Both sides of an industrial arm's elbow fork are open, one for a belt drive and one for wires, and this part closes either of them; with 1,000 arms a year that makes 2,000. The two seats are alike: flat, about 115 mm wide, and reaching from 57 mm above the elbow axis, where they are round, to about 190 mm below it. M3 threads lie on the centre line 50 mm above the axis, and at ±50, ±48.5 and ±47 mm from it, 34, 88 and 145 mm below the axis. Pulleys and wires stand up to 16 mm out of the seat near the centre line; a 1.2 mm foam gasket must close to 0.8 mm against dust and wiping, and the outside should carry on the arm's rounded form within 25 mm of the seat.

Since seats and screws are symmetric about the centre line, one moulding fits both sides when turned half round the arm. That gives 2,000 a year from one tool, in white PC-ABS with 2.2 mm walls.

The outside follows the arm's own surface and stands 21 mm off the seat. Inside, 18.8 mm remain at the middle, nearly 3 mm more than pulleys and wires need. Towards the edges it rounds off. Only the motor's pulley reaches that far: its rim stands 15 mm high 168 mm below the elbow axis, where about 16 mm remain, so it clears by 1 mm, and by half that with the belt's tensioner at its end.

Seven screws hold the long rim down on the foam. Each clamps through a 5.8 mm collar that stands on the seat, so the gasket closes to 0.8 mm however hard the screw is turned. The heads are sunk in drafted wells, though on the sloping flanks the lower two pairs still stand out by up to 2 mm at their outer edges. A straight band of 1 mm runs round the rim.

CAD program (CadQuery, mm):

```python
"""Arm cover, drawn in its place on the belt side.

z runs up the arm from the shoulder axis, with the elbow axis at z = 440; the seat is the plane x = 77, and x points outward.
"""

import math
import cadquery as cq

UPPER_ARM = 440
GASKET = 0.8
COVER_WALL, COVER_LAND = 2.2, 1.0  # the land is a straight band round the rim
WELL, WELL_BOSS, WELL_COLLAR = 6.4, 9.6, 5.8  # screw wells of the covers; their collars stand on the casting
CLEAR = {3: 3.4, 4: 4.5, 5: 5.5, 6: 6.6, 8: 9.0}
SEAM = 77


def row(at, width, depth, side, full=0.55):
    """A section that is symmetric both ways, by its half sizes."""
    return (at, -width, width, -depth, depth, side, side, full)


ARM_ROWS = [row(0, 54, 58, 36, 0.6), row(75, 52, 54, 38, 0.6), row(140, 49, 51, 38, 0.6), row(200, 50, 51, 38, 0.6), row(231, 61, 52, 38, 0.58),
            row(261, 90, 53, 33, 0.56), row(284, 98, 54, 28), row(345, 98, 56, 27), row(410, 98, 59, 27), row(UPPER_ARM, 98, 59, 27)]
ARM_SCREWS = [(0, 490), (-50, 406), (50, 406), (-48.5, 352), (48.5, 352), (-47, 295), (47, 295)]
WELL_FLOOR = 2.2
WELL_DRAFT = 1.0


def seat(height):
    """The cover's seat, raised to a height; its y is the link's z."""
    return cq.Workplane("YZ", origin=(SEAM + height, 0, 0))


def outline(at, u0, u1, v0, v1, side0, side1, full):
    """A link's section: flat in front and behind, rounded at both sides."""
    v, half = (v0 + v1) / 2, (v1 - v0) / 2

    def quarter(u, inward, up):
        spots = [(u, v), (u, v + up * full * half), (u + inward * (1 - full), v + up * half), (u + inward, v + up * half)]
        return [cq.Vector(*spot, at) for spot in spots]

    a, b, c, d = quarter(u1, -side1, 1), quarter(u0, side0, 1)[::-1], quarter(u0, side0, -1), quarter(u1, -side1, -1)[::-1]
    return cq.Wire.assembleEdges([
        cq.Edge.makeBezier(a), cq.Edge.makeLine(a[3], b[0]), cq.Edge.makeBezier(b),
        cq.Edge.makeBezier(c), cq.Edge.makeLine(c[3], d[0]), cq.Edge.makeBezier(d),
    ])


def even(rows, step):
    """Rows at even steps, on curves that pass through the given ones and never overshoot them."""
    steps = [math.hypot(b[0] - a[0], max(abs(v - u) for u, v in zip(a[1:5], b[1:5]))) for a, b in zip(rows, rows[1:])]
    rates = [[(v - u) / h for u, v in zip(a, b)] for a, b, h in zip(rows, rows[1:], steps)]
    slopes = [rates[0], *([2 * p * q / (p + q) if p * q > 0 else 0 for p, q in zip(a, b)] for a, b in zip(rates, rates[1:])), rates[-1]]
    out, count = [], min(max(round(sum(steps) / step), 12), 32)
    for i in range(count):
        s, k = i * sum(steps) / (count - 1), 0
        while k < len(steps) - 1 and s > steps[k]:
            s, k = s - steps[k], k + 1
        t, h = s / steps[k], steps[k]
        out.append([(1 + 2 * t) * (1 - t) ** 2 * a + t * (1 - t) ** 2 * h * p + t * t * (3 - 2 * t) * b + t * t * (t - 1) * h * q
                    for a, b, p, q in zip(rows[k], rows[k + 1], slopes[k], slopes[k + 1])])
    return out


def inset(rows, wall):
    """The rows of the room behind a wall."""
    out = []
    for k, r in enumerate(rows):
        a, b = rows[max(k - 1, 0)], rows[min(k + 1, len(rows) - 1)]
        edges = [r[i] + wall * math.hypot(1, (b[i] - a[i]) / (b[0] - a[0])) * (1 if i % 2 else -1) for i in range(1, 5)]
        out.append((r[0], *edges, r[5] - edges[0] + r[1], r[6] + edges[1] - r[2], r[7]))
    return out


def arm_skin(wall=0, step=13):
    """A smooth solid through the arm's rows; a knuckle closes its far end round the next axis."""
    rows = inset(even(ARM_ROWS, step), wall)
    sections = [outline(*r) for r in rows]
    loft = cq.Workplane(obj=cq.Solid.makeLoft(sections))

    at, u0, u1 = rows[-1][:3]
    rim = [edge for edge in sections[-1].Edges() if edge.Center().y > 0]
    chord = cq.Edge.makeLine(cq.Vector(u0, 0, at), cq.Vector(u1, 0, at))
    half = cq.Wire.assembleEdges([*rim, chord])
    knuckle = cq.Workplane(obj=cq.Solid.revolve(half, [], 180, cq.Vector(0, 0, at), cq.Vector(1, 0, at)))

    faces = loft.faces("not >Z").vals() + knuckle.faces("not %PLANE").vals()
    return cq.Workplane(obj=cq.Solid.makeSolid(cq.Shell.makeShell(faces)))


def drafted(d, z0, z1):
    """Drafted plugs at the screws, wider outward."""
    height = z1 - z0
    plug = cq.Solid.makeCone(d / 2, d / 2 + height * math.tan(math.radians(WELL_DRAFT)), height)
    return seat(z0).pushPoints(ARM_SCREWS).eachpoint(lambda loc: plug.moved(loc), True)


def beyond(height):
    """All that lies over the cover's seat, from a height on."""
    y, z = [(min(v) + max(v)) / 2 for v in zip(*ARM_SCREWS)]
    return seat(height).center(y, z).rect(290, 290).extrude(60 - height)


def cover_outside():
    """The cover as a full body, with its screw wells."""
    outside = arm_skin().intersect(beyond(GASKET + COVER_LAND), clean=False)
    land = cq.Solid.extrudeLinear(outside.faces("<X").val(), cq.Vector(-COVER_LAND, 0, 0))
    collars = seat(0).pushPoints(ARM_SCREWS).circle(WELL_COLLAR / 2).extrude(GASKET + COVER_LAND / 2)
    holes = seat(-1).pushPoints(ARM_SCREWS).circle(CLEAR[3] / 2).extrude(6)
    return (
        outside
        .union(cq.Workplane(obj=land), clean=False)
        .union(collars, clean=False)
        .cut(drafted(WELL, GASKET + WELL_FLOOR, 40), clean=False)
        .cut(holes, clean=False)
    )


def cover_room():
    """The room in a cover, between its screw bosses."""
    return (
        arm_skin(COVER_WALL)
        .intersect(beyond(GASKET / 2), clean=False)
        .cut(drafted(WELL_BOSS, 0, 40), clean=False)
    )


result = cover_outside().cut(cover_room(), clean=False)
```
